Two side frames of a laboratory table need a tie between their rear legs, low down, that also survives an 80 kg person standing on its middle. At each end it meets an upright end plate, 50 mm wide, 96 mm high and 6 mm thick, with an 11 mm hole through its middle; the inner faces of the two plates are 716 mm apart. Two M10 screws with 16 mm heads sit on each inner face, 38 mm above and below the tie's centre line, and must stay within reach of a key. The table stands indoors, and 150 ties are needed a year.

Someone standing on the middle gives 800 x 716 / 4 = 143 N·m. A 50 x 50 x 4 mm square tube has a section modulus of about 9.8 cm³, so it sees about 15 MPa, far below the 235 MPa yield of S235.

The size follows from the ends. The tube is as wide as the end plates, so its side faces lie flush with theirs. In height, the screw heads begin 38 - 8 = 30 mm from the centre line and the tube ends at 25, which leaves 5 mm for the weld and the key.

It is stock tube, sawn square to 716 mm and welded to the plates, with no holes of its own: the hole in the middle of each plate vents it during welding. Square cuts matter most, since they set the end plates parallel.

CAD program (FreeCAD, mm):

```python
"""Rear rail."""

import FreeCAD as App
import Part
from FreeCAD import Vector

TUBE, TUBE_WALL, TUBE_R = 50, 4, 6  # square tube: width, wall, outer corner radius
LEG_X = 395
FLANGE_T = 6
PAD_X = LEG_X - TUBE / 2
REAR_RAIL_L = 2 * (PAD_X - 2 * FLANGE_T)


def rounded_bar(w, h, r, length):
    bar = Part.makeBox(length, w, h, Vector(-length / 2, -w / 2, -h / 2))
    long_edges = [e for e in bar.Edges if e.BoundBox.XLength > length / 2]
    return bar.makeFillet(r, long_edges)


def hollow_section(w, h, wall, r, length):
    outer = rounded_bar(w, h, r, length)
    inner = rounded_bar(w - 2 * wall, h - 2 * wall, r - wall, length)
    return outer.cut(inner)


rail = hollow_section(TUBE, TUBE, TUBE_WALL, TUBE_R, REAR_RAIL_L)

result = rail
Part.show(result)
```
